For the counterbalance cylinder of a robot's shoulder we need the tube in which the piston runs.

It stands between two end blocks. Each has a socket of 75.0 mm, 8 deep, and the sockets' floors are 317 mm apart. Four tie rods pull the blocks together; they leave a free circle of 85 mm. In the head's floor lies an O-ring of 64 inside diameter and 3 cord, which seals on the tube's end face.

The piston is 62.9 mm in diameter with a seal for a 63 bore; free, this seal measures 64.4. It is pushed in from the end opposite the head. Oil on the head's side works at 146 bar, with relief at 210; the other side is air. The stroke is 226 mm, many times an hour. We build 300 a year.

The tube must hold 210 bar and give the seal a smooth track. I take S355 cylinder tube, turn it outside and at the ends, and hone the bore to 63 mm.

The outside is 74.9 mm, which slips into the 75 mm sockets and leaves a wall of 5.95 mm. At 21 MPa the mean hoop stress is 21 x 63 / (2 x 5.95) = 111 MPa, about a third of yield.

At 317 mm long it meets both socket floors, so the tie rods clamp it solid. The end at the head keeps a flat face with only a 0.3 mm chamfer inside, because the O-ring seals there. The other end opens to 66 mm over 5.6 mm, a 15° lead that gathers the 64.4 mm seal without cutting it.

The part in FreeCAD (millimetres):

```python
"""Barrel: z = 0 is the end where the piston goes in, and the head is at the top."""

import FreeCAD as App
import Part
from FreeCAD import Vector

BORE = 63
BARREL_D = 75
BARREL_Z = (26, 343)  # the sockets' floors, as measured along the whole cylinder; only their distance counts here
SEAL_LEAD, SEAL_LEAD_L = 1.5, 5.6  # 15 degrees, polished: in the mouth where the piston goes in
BARREL_L, BARREL_R = BARREL_Z[1] - BARREL_Z[0], BARREL_D / 2 - 0.05
BARREL_PROFILE = [(BARREL_R - 0.5, 0), (BARREL_R, 0.5), (BARREL_R, BARREL_L - 0.5), (BARREL_R - 0.5, BARREL_L),
                  (BORE / 2 + 0.3, BARREL_L), (BORE / 2, BARREL_L - 0.3), (BORE / 2, SEAL_LEAD_L), (BORE / 2 + SEAL_LEAD, 0)]

points = [Vector(r, 0, z) for r, z in BARREL_PROFILE]
section = Part.Face(Part.makePolygon(points + points[:1]))
result = section.revolve(Vector(0, 0, 0), Vector(0, 0, 1), 360)
Part.show(result)
```
